A four-pole, three-phase motor for 50 Hz needs the iron core that carries its winding and leads the field round a 79.4 mm rotor, 125 mm long, with an air gap of 0.3 mm. The winding brings 4.0 mWb a pole and lays 44 wires of 0.95 mm in each slot, inside film 0.25 mm thick, with three slots for each pole and phase. Outside, an aluminium housing bored to 134.75 mm is shrunk on with 0.25 mm of interference, and a 5 mm pin through it at mid-length enters the core by 4 mm; the core works in hot oil, and 3,000 are required each year.

Alternating flux would heat solid iron, so the core is a stack of 250 sheets, 0.5 mm thick, in M400-50A electrical steel. At 3,000 cores that is 750,000 sheets a year, which pays for a stamping die. The die also interlocks the sheets.

Four poles, three phases and three slots for each make 36 slots. The teeth between them are 3.5 mm wide with parallel sides, so the flux density stays even along them. Its average over a pole is 0.004 / (9 × 0.0035 × 0.125) = 1.0 T, with a peak of about 1.6 T. Behind the slots 10.5 mm of iron remains. Half a pole's flux passes there: 0.002 / (0.0105 × 0.125) = 1.5 T.

Each slot opens to the bore by 2.2 mm, wide enough for the wire, and its lips hold the film that closes it.

Stacked sheets never line up perfectly, and a 0.3 mm gap shows every error. The 80 mm bore and the 135 mm outside are therefore ground in one holding. The pin's hole, 4.5 mm deep, leaves 6 mm of iron before the slot beneath it.

CAD program (FreeCAD, mm):

```python
"""Stator core."""

import math

import FreeCAD as App
import Part
from FreeCAD import Vector

STATOR_D = 135
STATOR_BORE = 80
STACK_L = 125
COIL_ROOM = 50
SLOTS, TOOTH_W, SLOT_MOUTH, SLOT_LIP, SLOT_CENTRE = 36, 3.5, 2.2, 0.8, 54
LINER_START = STATOR_BORE / 2 + SLOT_LIP
STATOR_PIN, STATOR_PIN_DEPTH = (5, 10), 4.5  # ISO 8752, tight in a hole that is drilled on into the stator's back after shrinking
STATOR_PIN_AT = COIL_ROOM + STACK_L / 2


def tan(degrees):
    return math.tan(math.radians(degrees))


def polar(radius, degrees):
    return radius * math.cos(math.radians(degrees)), radius * math.sin(math.radians(degrees))


def round_backed(corner, shoulder, back):
    """A face that is symmetric about X: a straight front between two corners, straight sides, and an arc through x = back."""
    points = [
        Vector(*shoulder, 0),
        Vector(*corner, 0),
        Vector(corner[0], -corner[1], 0),
        Vector(shoulder[0], -shoulder[1], 0),
    ]
    sides = Part.makePolygon(points)
    arc = Part.Arc(points[-1], Vector(back, 0, 0), points[0]).toShape()
    return Part.Face(Part.Wire(sides.Edges + [arc]))


def slot_radius(centre, inset):
    """Of the circle at that distance off the axis that lies so far inside both flanks of a slot."""
    return centre * math.sin(math.pi / SLOTS) - TOOTH_W / 2 - inset


def slot_outline(inset, start):
    """A stator slot on +X between parallel teeth, so much smaller all round, from that distance off the axis."""
    half, radius = 180 / SLOTS, slot_radius(SLOT_CENTRE, inset)
    back, y = polar(radius, 90 + half)
    x = SLOT_CENTRE + back
    return round_backed((start, y - (x - start) * tan(half)), (x, y), SLOT_CENTRE + radius)


def stator_stack(stock=0):
    """With so much grinding stock outside and in the bore. The laminations are drawn as one solid"""
    stack = Part.makeCylinder(STATOR_D / 2 + stock, STACK_L)
    stack = stack.cut(Part.makeCylinder(STATOR_BORE / 2 - stock, STACK_L))
    mouth = Part.makeBox(
        4 * SLOT_LIP, SLOT_MOUTH, STACK_L,
        Vector(STATOR_BORE / 2 - 2 * SLOT_LIP, -SLOT_MOUTH / 2, 0),
    )
    slot = slot_outline(0, LINER_START).extrude(Vector(0, 0, STACK_L)).fuse(mouth).removeSplitter()
    slots = [slot.rotated(Vector(0, 0, 0), Vector(0, 0, 1), i * 360 / SLOTS) for i in range(SLOTS)]
    return stack.cut(slots)


pin_hole = Part.makeCylinder(
    STATOR_PIN[0] / 2, STATOR_PIN_DEPTH + 1,
    Vector(0, -STATOR_D / 2 - 1, STATOR_PIN_AT - COIL_ROOM), Vector(0, 1, 0),
)
core = stator_stack().cut(pin_hole)

result = core.removeSplitter()
Part.show(result)
```
